Three push switches sit on the edge of a circuit board inside a small drone. We need the piece that lets a thumb work them through the side wall.

Datum: centre plane of the aircraft, at the first key, on the ground; x outward, y to the tail, z up.

- Wall: 1.06 mm thick. Its outer face passes x 18.56, z 10.26 and leans outward by 9.35° going up.
- Openings: 7.6 × 3.0 mm, corners R1, cut along x, centred on z 10.3 at y 0, 16.6 and 25.4.
- Switch plungers: tips at x 16.5, z 11.4, at the same three y.
- Board edge: x 16, from z 9.9 to 10.7.
- Keep clear of a vent that ends at y −6.4 and a tab that starts at y 34.9.

Keys must return by themselves, and a hard push must not shift the piece. Expect dust and 0 to 40 °C. Quantity: 500,000 a year.

One silicone strip does the work of three keys and their springs. It is compression-moulded and lies between the wall and the board's edge.

The web is 0.86 mm thick and lies against the inside of the wall. Each key is 7.4 × 2.8 mm, which leaves 0.1 mm all round in its opening, and stands 0.45 mm proud of the wall so that a thumb finds it. Round each key the web thins to a skirt 0.8 mm wide and 0.4 mm thick. The skirt flexes while the rest stays put, and it brings the key back. Only 1.4 mm parts the second key from the third, so there the two skirts run into one, with no thick web or foot between, and a push on one key tugs lightly at the other.

A pip, 1.2 mm across at its tip, stops 0.05 mm short of each plunger, so the switch is not held down at rest. It sits 0.3 mm below the plunger's middle.

Four feet, each 1.2 mm wide, reach in to the board's edge at x 16. They take a hard push, which would otherwise peel the web off the wall. The strip runs from y −6.0 to 31.4, clear of vent and tab.

The model, in build123d:

```python
"""Keypad. Each key hangs on a thin skirt and has a pip for its switch; four feet bear on the main board's edge, so that no push peels the web."""

import math
from build123d import *

KEYS_Y, KEY_L, KEY_H, KEY_Z = (0, 16.6, 25.4), 7.4, 2.8, 10.3
KEY_PROUD, KEY_WEB, KEY_SKIRT = 0.45, (-1.04, -1.9), (0.8, 0.4)  # from the flank: the keys' tops, the web's faces; a skirt's width and thickness
KEY_SWITCH_X, KEY_SWITCH_REACH, KEY_SWITCH_Z = 14.4, 2.1, 11.4  # the side switches on the main board
BOARD_T = 0.8
MAIN_Z = 9.9
MAIN_SIDE = 16


def outline(points):
    """A closed wire in XY through corners (x, y) or (x, y, radius)."""
    spots, runs = [Vector(*p[:2]) for p in points], []
    for k, p in enumerate(points):
        here = spots[k]
        back, on = (spots[k - 1] - here).normalized(), (spots[(k + 1) % len(spots)] - here).normalized()
        half, radius = math.radians(back.get_angle(on)) / 2, p[2] if len(p) > 2 else 0
        reach = radius / math.tan(half)
        runs.append((here + back * reach, here + (back + on).normalized() * (radius / math.sin(half) - radius), here + on * reach) if radius else (here,))
    edges = []
    for run, following in zip(runs, runs[1:] + runs[:1]):
        edges += [Edge.make_three_point_arc(*run)] if len(run) > 1 else []
        edges.append(Edge.make_line(run[-1], following[0]))
    return Wire(edges)


def grown(points, by):
    """The corners of an outline that lies so much further out."""
    spots, out = [Vector(*p[:2]) for p in points], []
    turn = math.copysign(1, sum(a.cross(b).Z for a, b in zip(spots, spots[1:] + spots[:1])))
    for k, p in enumerate(points):
        a, b = (spots[k] - spots[k - 1]).normalized(), (spots[(k + 1) % len(spots)] - spots[k]).normalized()
        moved = spots[k] + Vector(a.Y + b.Y, -a.X - b.X) * (turn * by / (1 + a.dot(b)))
        radius = p[2] if len(p) > 2 else 0
        out.append((moved.X, moved.Y, radius and max(radius + by * turn * math.copysign(1, a.cross(b).Z), 0.1)))
    return out


def oblong(x0, x1, y0, y1, radius=0):
    return [(x0, y0, radius), (x1, y0, radius), (x1, y1, radius), (x0, y1, radius)]


def ruled(sections):
    """A solid with straight flanks from each section to the next; those that are flat are true planes."""
    return Solid(Shell([Face(Wire.make_polygon([edge @ 0 for edge in face.outer_wire().order_edges()]))
                        if face.geom_type == GeomType.BSPLINE and len(face.edges()) == 4 and face.is_planar else face for face in Solid.make_loft(sections, True).faces()]))


def stack(levels, at=Location()):
    """A solid through outlines at heights: (corners, z)."""
    return ruled([at * Pos(0, 0, z) * outline(points) for points, z in levels])


def prism(points, z0, z1, draft=0, at=Location()):
    """An outline at z0, drawn to z1 and narrowing by the draft."""
    if not draft:
        return at * Solid.extrude(Face(Pos(0, 0, z0) * outline(points)), (0, 0, z1 - z0))
    return stack([(points, z0), (grown(points, -abs(z1 - z0) * math.tan(math.radians(draft))), z1)], at)


def spun(points, at=Location(), angle=360):
    """A section (r, z) turned about z."""
    return at * Solid.revolve(Face(Plane.XZ.location * outline(points)), angle, Axis.Z)


def peg(d, z0, z1, draft=0, at=Location()):
    """A round of diameter d at z0 that narrows toward z1 by the draft."""
    return spun([(0, z0), (d / 2, z0), (d / 2 - abs(z1 - z0) * math.tan(math.radians(draft)), z1), (0, z1)], at)


ALONG_X = Plane.YZ.location  # outlines (y, z), drawn along x
ALONG_Y = Plane.XZ.location  # outlines (x, z), drawn toward the nose
KEY_PLANE = Pos(18.1, 0, 7.5) * Rot(0, 9.35, 0) * ALONG_X * Pos(0, KEY_Z - 7.5)  # on the belly's right flank, z outward


def key_outline(y):
    return oblong(y - KEY_L / 2, y + KEY_L / 2, KEY_Z - KEY_H / 2, KEY_Z + KEY_H / 2, 0.9)


(face, back), (skirt, thin) = KEY_WEB, KEY_SKIRT
first, last, reach = KEYS_Y[0], KEYS_Y[-1], KEY_L / 2 + skirt + 0.75
with BuildPart() as pad:
    add(prism(oblong(first - reach - 0.75, last + reach + 0.75, -2.9, 2.8, 0.8), face, back, at=KEY_PLANE))
    add([prism(grown(key_outline(y), skirt), 16, 21, at=ALONG_X) & prism(oblong(-40, 40, -9, 9), back + thin, 1, at=KEY_PLANE) for y in KEYS_Y], mode=Mode.SUBTRACT)
    add([prism(key_outline(y), 16, 21, at=ALONG_X) & prism(oblong(-40, 40, -9, 9), back + thin / 2, KEY_PROUD, at=KEY_PLANE) for y in KEYS_Y])
    add([peg(1.2, KEY_SWITCH_X + KEY_SWITCH_REACH + 0.05, 17.1, -5, ALONG_X * Pos(y, KEY_SWITCH_Z - 0.3)) for y in KEYS_Y])
    foot = [(MAIN_SIDE, MAIN_Z - 0.2), (16.9, MAIN_Z - 0.2), (17.1, MAIN_Z + 1.7), (16.7, MAIN_Z + 1.7), (MAIN_SIDE, MAIN_Z + BOARD_T)]
    add([prism(foot, -y - 0.6, -y + 0.6, at=ALONG_Y) for y in (first - reach, first + reach, KEYS_Y[1] - reach, last + reach)])

result = pad.part
```
